We need a door that closes the rear of a toy quadcopter's battery bay. A user opens it by finger, without tools, and it must stay attached. Take the hinge axis as datum, y rearward, z up.

The bay is 26 mm wide. A 1 mm hinge pin crosses it between two ears on the body. The bay's floor ends 2 mm ahead of the axis, its underside at z −0.4. The roof's underside is at z 13.6 and its top at 14.5. Two slots in the roof, from 5.6 to 8.4 mm either side of the middle, end in ledges at y 15.7. The ledges are 0.3 mm thick; below them the slots widen rearward, to y 16.7 at the roof's underside.

The cell's underside is at z 2.2 and its end at y 4.3; it may slide back 1 mm or so. A plug pair, 12.5 mm long and 3.8 mm thick, lies across the door at y 14.3. The door must open 90° and stop there. Dry use; 200,000 a year.

ABS suits a latch that bends at each battery change, and moulding gives door, hinge and latch in one piece.

The door is a floor and a back of 1.1 mm, 25.6 mm wide, which leaves 0.2 mm a side. The back leans 30° forward, so the hooks at its top move nearly along the latch as the door swings.

Two slits free a latch 16.2 mm wide. From its root to the hooks it is 13.1 mm long, and the hooks bite 0.5 mm over the ledges. Their path runs about 12° off the latch's line, so they must draw in 0.67 mm to pass. Riding over the ledges strains the latch by 3 × 1.1 × 0.67 / (2 × 13.1²) = 0.6 %, which ABS stands repeatedly. A 10 mm lip outside takes the finger: one push frees the hooks and swings the door open.

The lip sits only 6.5 mm from the latch's root, so that push strains it more: 3 × 1.1 × 0.67 / (6.5 × (3 × 13.1 − 6.5)) = 1.0 %. ABS stands some 1.1 to 1.5 % repeatedly, depending on grade, so the latch stays just under the limit of the weakest. That is why the hooks bite no deeper: at 0.7 mm they would have to draw in 0.87 mm, and the push would strain the latch by 1.3 %, too much for some grades.

Two ribs with blunt faces stop the cell after about 1 mm. Gussets stiffen the side edges. Heels under the knuckles meet the bay's floor at 90°.

CAD program (build123d, mm):

```python
"""Battery door.

The solid's origin lies on the hinge axis, in the middle of the door. Its z runs up the door's back, 30 degrees forward of upright, and its y is square to that back.
The places of bay, floor, cell, hinge and ledges are given upright, from a point 17.2 ahead of the hinge axis and 15.1 above it; on_door turns them into the door's y and z.
"""

import math
from build123d import *

WALL = 0.9
DRAFT = 0.6
CELL_L = 43
BAY_W = 26
BAY_FRONT = -21.7
BAY_REAR = 33
BAY_BOTTOM = -15.5
BAY_ROOF = -1.5
FLOOR_REAR = 15.2
CELL_Z = -12.9
CELL_ROOM = 1.3
CELL_RIB_X = 6
HINGE_Y = 17.2
HINGE_Z = -15.1
HINGE_PIN_D = 1
KNUCKLE_D = 3
KNUCKLE_L = 5.5
DOOR_LEAN = 30
DOOR_BACK = 20.7
DOOR_WALL = 1.1
DOOR_CORNER = 2.5
DOOR_PLAY = 0.2
LATCH_W = 16.2
LATCH_SLIT = 1
LATCH_ROOT = -8.3
LIP_W, LIP_TOP, LIP_T, LIP_OUT = 10, -1.2, 1.2, 1.8
HOOK_W, HOOK_BITE, HOOK_LAND, HOOK_LEAD, HOOK_PLAY = 2.2, 0.5, 0.3, 35, 0.1  # lead: the ramp's angle to the latch
LEDGE_Y = 32.9
CUT = Mode.SUBTRACT


def tan(degrees):
    return math.tan(math.radians(degrees))


def polar(radius, degrees, z=0):
    return Vector(radius * math.cos(math.radians(degrees)), radius * math.sin(math.radians(degrees)), z)


def rib(x0, x1, *corners):
    """A plate between two values of x, with these corners in y and z."""
    return Solid.extrude(Face(Wire.make_polygon([(x0, y, z) for y, z in corners])), (x1 - x0, 0, 0))


def block(x0, x1, y0, y1, tip, root, draft=DRAFT):
    """A rib or pocket along z, of these sizes at its tip and wider toward its root."""
    grow = abs(root - tip) * tan(draft)
    rims = [Wire.make_polygon([(x0 - g, y0 - g, z), (x1 + g, y0 - g, z), (x1 + g, y1 + g, z), (x0 - g, y1 + g, z)]) for z, g in ((tip, 0), (root, grow))]
    return Solid.make_loft(rims, ruled=True)


def hook_spans():
    """From and to in x of the two hooks, at the latch's edges."""
    return [(-LATCH_W / 2, HOOK_W - LATCH_W / 2), (LATCH_W / 2 - HOOK_W, LATCH_W / 2)]


DOOR = Location((0, HINGE_Y, HINGE_Z), (DOOR_LEAN, 0, 0))


def on_door(y, z):
    """A point of the craft in the shut door's y and z."""
    return tuple((DOOR.inverse() * Pos(0, y, z)).position)[1:]


DOOR_TOP = (BAY_ROOF - HINGE_Z - DOOR_BACK * polar(1, DOOR_LEAN).Y) / polar(1, DOOR_LEAN).X  # its back's outer edge stops on the roof
DOOR_BOTTOM = on_door(BAY_REAR + 10, BAY_BOTTOM)[1]
HOOK_Z = on_door(LEDGE_Y, BAY_ROOF + WALL)[1] + HOOK_PLAY


def door_width(y0, y1):
    """The room between the door's two drafted side faces."""
    half = BAY_W / 2 - DOOR_PLAY - (DOOR_TOP - DOOR_BOTTOM) * tan(DRAFT)
    return block(-half, half, y0, y1, DOOR_BOTTOM, DOOR_TOP)


def door_body(inset, front=0):
    """The door's floor and back as a filled wedge, inset from their outsides."""
    back, (y, z) = DOOR_BACK - inset, on_door(HINGE_Y, BAY_BOTTOM + inset)
    floor = lambda at: z - (at - y) * tan(DOOR_LEAN)
    heel = back - (DOOR_TOP - floor(back)) * tan(DRAFT)
    with BuildPart() as wedge:
        with BuildSketch(Plane.YZ) as side:
            Polygon((front, floor(front)), (heel, floor(heel)), (back, DOOR_TOP), (front, DOOR_TOP), align=None)
            fillet(side.vertices().sort_by(Axis.Y)[0], DOOR_CORNER - inset)
        extrude(amount=BAY_W / 2, both=True)
    return wedge.part


def latch_slits():
    return [block(x - LATCH_SLIT / 2, x + LATCH_SLIT / 2, DOOR_BACK - 2.5, DOOR_BACK + 3, LATCH_ROOT, HOOK_Z + 4) for x in (-(LATCH_W + LATCH_SLIT) / 2, (LATCH_W + LATCH_SLIT) / 2)]


def door_cheeks():
    """A gusset along each side edge of the door."""
    inner, (y, z) = BAY_W / 2 - DOOR_PLAY - DOOR_WALL, on_door(BAY_FRONT + CELL_L, BAY_BOTTOM + WALL / 2)
    with BuildPart() as cheeks:
        add(rib(-BAY_W, BAY_W, (y, DOOR_BOTTOM), (DOOR_BACK, DOOR_BOTTOM), (DOOR_BACK, DOOR_TOP - 4), (y, z)))
        add(door_body(WALL / 2), mode=Mode.INTERSECT)
        add(Compound([block(*sorted((s * inner, s * BAY_W)), 0, BAY_W, DOOR_TOP, DOOR_BOTTOM) for s in (1, -1)]), mode=Mode.INTERSECT)
    return cheeks.part


half, stem, point = BAY_W / 2 - DOOR_PLAY, DOOR_BACK - DOOR_WALL, on_door(LEDGE_Y, BAY_ROOF + WALL)[0] + HOOK_BITE
stop, floor_top = BAY_FRONT + CELL_L + CELL_ROOM, BAY_BOTTOM + WALL
with BuildPart() as door:
    add(door_body(0))
    add(door_body(DOOR_WALL, -1), mode=CUT)
    add(door_cheeks())
    add(door_width(-2, DOOR_BACK + 2), mode=Mode.INTERSECT)
    with BuildSketch(Plane.YZ.offset(half - KNUCKLE_L), Plane.YZ.offset(-half)):
        Circle(KNUCKLE_D / 2)
    extrude(amount=KNUCKLE_L)
    add(block(-half + KNUCKLE_L, half - KNUCKLE_L, -1, 1, -2, 2, 0), mode=CUT)  # room for the pin
    face, reach = on_door(HINGE_Y + HINGE_Z - BAY_BOTTOM, HINGE_Z + FLOOR_REAR - HINGE_Y)
    for x in (half - KNUCKLE_L + 0.5, 1 - half):  # heels that stop the open door on the edge of the bay's floor
        add(block(x, x + KNUCKLE_L - 1.5, face, face + 1.4, reach - 0.9, -0.2, 0))
    with Locations(Rot(0, 90, 0)):
        Cylinder(HINGE_PIN_D / 2 + 0.1, BAY_W, mode=CUT)
    (y0, z0), (y1, z1), (y2, z2) = on_door(stop, CELL_Z + 1), on_door(stop, CELL_Z + 3), on_door(stop + 5, floor_top - 0.3)
    for x in (-CELL_RIB_X, CELL_RIB_X):  # stops for the cell, each with a blunt upright face
        add(rib(x - DOOR_WALL / 2, x + DOOR_WALL / 2, (y0, z2 + (y2 - y0) * tan(DOOR_LEAN)), (y0, z0), (y1, z1), (y1 + 0.8, z1 - 0.5), (y2, z2)))
    add(block(-LIP_W / 2, LIP_W / 2, DOOR_BACK - 0.5, DOOR_BACK + LIP_OUT, LIP_TOP - LIP_T, LIP_TOP, 0))  # a push on this lip frees the hooks and swings the door open
    add(block(0.1 - LIP_W / 2, LIP_W / 2 - 0.1, DOOR_BACK - WALL / 2, DOOR_BACK, DOOR_TOP, LIP_TOP))  # above the lip the draft runs the other way
    add(block(-LATCH_W / 2 - 0.5, LATCH_W / 2 + 0.5, stem - 1, DOOR_BACK + 1, DOOR_TOP - 0.2, DOOR_TOP + 1, 0), mode=CUT)  # the latch stays clear of the roof
    crest = HOOK_Z + HOOK_LAND + (point - stem - HOOK_LAND) / tan(HOOK_LEAD)
    for x0, x1 in hook_spans():
        add(rib(x0, x1, (stem, DOOR_TOP - 0.3), (DOOR_BACK, DOOR_TOP - 0.3), (DOOR_BACK, HOOK_Z), (point, HOOK_Z), (point, HOOK_Z + HOOK_LAND), (stem + HOOK_LAND, crest), (stem, crest)))
    add(latch_slits(), mode=CUT)

result = door.part
```
